- A fixed fence round a turntable's reducer and welding brushes. It keeps out spatter and fingers.
- Datum: table axis, and the top of the plate it stands on.
- Plate below: 16 mm thick, with six 4.5 mm holes on a 510 mm circle for M4 x 25 screws from beneath. The plate is finished and must stay flat.
- Turning faceplate above: underside at 47 mm. The gap left should be about 5 mm.
- Copper ring under the faceplate: 488 mm across, down to 42 mm; it turns and carries current, so this part must stand outside it.
- Fixture bolts: M12 on a 550 mm circle, hanging down outside this part.
- No working load but knocks.
- 10 a year.

The screw circle sets the middle of the wall at 510 mm. A 10 mm wall leaves 3 mm of metal on each side of an M4 thread, and gives a ring of 500 mm inside and 520 mm outside. That clears the copper ring by 6 mm and the fixture bolts by 9 mm.

At 42 mm high, it leaves the 5 mm gap under the faceplate.

Turning it from plate would waste nearly the whole disc. Instead a straight strip of S235 is laser-cut, about 1,602 mm long at mid-wall, and rolled. Its ends are butt-welded and ground flush, with the seam midway between two screws; this is done before the ring meets the finished plate. The six threads are then drilled and tapped in its lower edge: 11 mm of thread in a 14 mm hole, of which the screw uses 9 mm.

Screws hold it rather than a weld, because weld heat would warp the finished plate below. Zinc protects the steel.

The part in CadQuery (millimetres):

```python
"""Guard ring. Keeps spatter and fingers off the reducer; screwed on, so that no weld warps the finished seat."""

import math
import cadquery as cq

RING_D, RING_H = 520, 42
RING_T = 10
RING_N = 6
RING_M = 4
CORE = {2.5: 2.05, 4: 3.3, 5: 4.2, 6: 5, 8: 6.8, 10: 8.5, 12: 10.2, 20: 17.5}
DRILL_POINT = 140


def blind_hole(d, depth, drill_d, drill_depth):
    """A tapped or reamed hole up from z = 0, with the drilled hole and its point beyond."""
    point = drill_d / 2 / math.tan(math.radians(DRILL_POINT / 2))
    return (
        cq.Workplane("XZ")
        .polyline([(0, 0), (d / 2, 0), (d / 2, depth), (drill_d / 2, depth), (drill_d / 2, drill_depth), (0, drill_depth + point)])
        .close()
        .revolve(360, (0, 0), (0, 1))
    )


RING_THREAD = (11, CORE[RING_M], 14)  # thread depth, drill, drilled depth

screw_hole = blind_hole(RING_M, *RING_THREAD).val()
screw_holes = (
    cq.Workplane("XY")
    .polarArray((RING_D - RING_T) / 2, 0, 360, RING_N)
    .eachpoint(lambda loc: screw_hole.moved(loc))
)

ring = (
    cq.Workplane("XY")
    .circle(RING_D / 2)
    .circle(RING_D / 2 - RING_T)
    .extrude(RING_H)
    .cut(screw_holes)
)

result = ring
```
